This panel closes the back of a benchtop chiller, holds up the rear of its tank shelf and carries mains inlet and drain. Heights z are from the bench, x from the middle; its front face lies at y 445 from the cabinet's front.

- Side panels' flanges, with M4 nuts: x ±96, z 60, 260 and 460.
- Shelf rim, with M4 nuts: x ±60, z 325.5. It passes on about 42 N of the full bath's 85 N.
- Base: upper face at z 16.5, M4 screws from below at x ±55, y 435.
- Drain nipple, 20.96 mm thread, on an inside backing plate: x -11, z 241. Its valve turns with 0.4 N m.
- Snap-in mains inlet, body 27.2 × 31.7 mm, upright, catches gripping 1 mm: x 55, z 372.
- Earth tab, 6.3 × 0.8 mm, welded to the inner face: x 20, z 372.
- Deck: underside at z 539.

Part of the fan's warm air leaves here, below z 220. A 12 mm test finger must stay out. The outside is wiped with 70 % ethanol. Yearly need: 2,000.

The mains inlet's catches grip 1 mm, so the panel is 1 mm sheet. Steel DC01 is turret punched, bent once and powder coated.

The face is 206 mm wide and ends at z 537, 2 mm under the deck. Its foot is a flange 150 mm wide, turned in over the base by 18 mm. The shelf's 42 N can thus go straight down the sheet into the base, and the flange holds two self-clinching nuts for the screws from below. Side panels and shelf have their own nuts, so the face has eight 4.5 mm holes and its screws are driven from behind the cabinet.

The drain hole is 21.5 mm for a thread of 20.96. The backing plate spreads the valve's torque over this thin sheet. The inlet's opening is 27.5 × 32 mm. A loose mains wire could make the panel live, so the earth tab is spot welded on before coating and its blade is masked.

Five rows of 23 slots let the air out between z 39 and 213. They are 4 mm wide, so the test finger can't enter, and their outer edges are broken by 0.2 mm for the hand that wipes them.

The part in CadQuery (millimetres):

```python
"""Rear panel."""

import cadquery as cq

BOTH = (-1, 1)

DEPTH = 445
SKIN, BASE_T = 1, 2.5  # sheet thicknesses
EDGE = 0.2  # the break that brushing the blanks gives the cut edges which a hand meets
CLINCH = {4: 5.4}  # self-clinching nuts: hole
FOOT_H = 14
FLOOR = FOOT_H + BASE_T
PANEL_TOP = 537
REAR_HALF = 103
SLOT_W, SLOT_L, SLOT_ROW = 4, 30, 36
REAR_VENTS = (7, SLOT_ROW, 23, 5)
REAR_VENT_Z = 126
INLET_CUT = (27.5, 32)
SHELF_Z = 313.5
PORT_HOLE = 21.5
PUMP_Z = 241
DRAIN_X = -11
INLET_AT = (55, 372)
DRAIN_AT = (DRAIN_X, PUMP_Z)
REAR_SCREWS = [(s * 96, z) for s in BOTH for z in (60, 260, 460)]
TRAY_SCREWS = [(s * 60, SHELF_Z + 12) for s in BOTH]
SILL_SCREWS = [(s * 55, DEPTH - 10) for s in BOTH]

y = DEPTH + SKIN
bottom = FLOOR + 4
lip_half = 75
outside = cq.Workplane("XZ", origin=(0, y, 0))

# The sheet with its field of upright slots, their outer edges broken
sheet = (
    cq.Workplane(origin=(0, DEPTH, bottom))
    .box(2 * REAR_HALF, SKIN, PANEL_TOP - bottom, centered=(True, False, False))
    .faces("<Y").edges().chamfer(EDGE)
    .copyWorkplane(outside)
    .center(0, REAR_VENT_Z)
    .rarray(*REAR_VENTS)
    .slot2D(SLOT_L, SLOT_W, 90)
    .cutBlind(2 * SKIN)
    .faces(">Y").edges().chamfer(EDGE)
)

# The lip, bent forward under the sheet
lip = (
    cq.Workplane("YZ", origin=(-lip_half, 0, 0))
    .moveTo(DEPTH - 18, FLOOR)
    .lineTo(y - 2 * SKIN, FLOOR)
    .tangentArcPoint((2 * SKIN, 2 * SKIN))
    .lineTo(y, bottom)
    .lineTo(DEPTH, bottom)
    .lineTo(DEPTH, FLOOR + 2 * SKIN)
    .tangentArcPoint((-SKIN, -SKIN))
    .lineTo(DEPTH - 18, FLOOR + SKIN)
    .close()
    .extrude(2 * lip_half)
    .faces("|X or <Y")
    .edges("not (>Z or (<Y and |Z))")
    .chamfer(EDGE)
)

# The root of the lip, where it runs into the sheet
root = cq.Workplane(origin=(0, DEPTH, bottom)).box(
    2 * lip_half, SKIN, FLOOR + 10 - bottom, centered=(True, False, False)
)

panel = sheet.union(root).union(lip)

# Screw holes, drain port and inlet
panel = (
    panel.copyWorkplane(outside)
    .pushPoints(REAR_SCREWS + TRAY_SCREWS)
    .circle(4.5 / 2)
    .cutBlind(2 * SKIN)
    .copyWorkplane(outside)
    .pushPoints([DRAIN_AT])
    .circle(PORT_HOLE / 2)
    .cutBlind(2 * SKIN)
    .copyWorkplane(outside)
    .pushPoints([INLET_AT])
    .rect(*INLET_CUT)
    .cutBlind(2 * SKIN)
)

# Holes for the clinch nuts in the lip
panel = (
    panel.copyWorkplane(cq.Workplane("XY", origin=(0, 0, FLOOR)))
    .pushPoints(SILL_SCREWS)
    .circle(CLINCH[4] / 2)
    .cutBlind(2 * SKIN)
)

result = panel
```
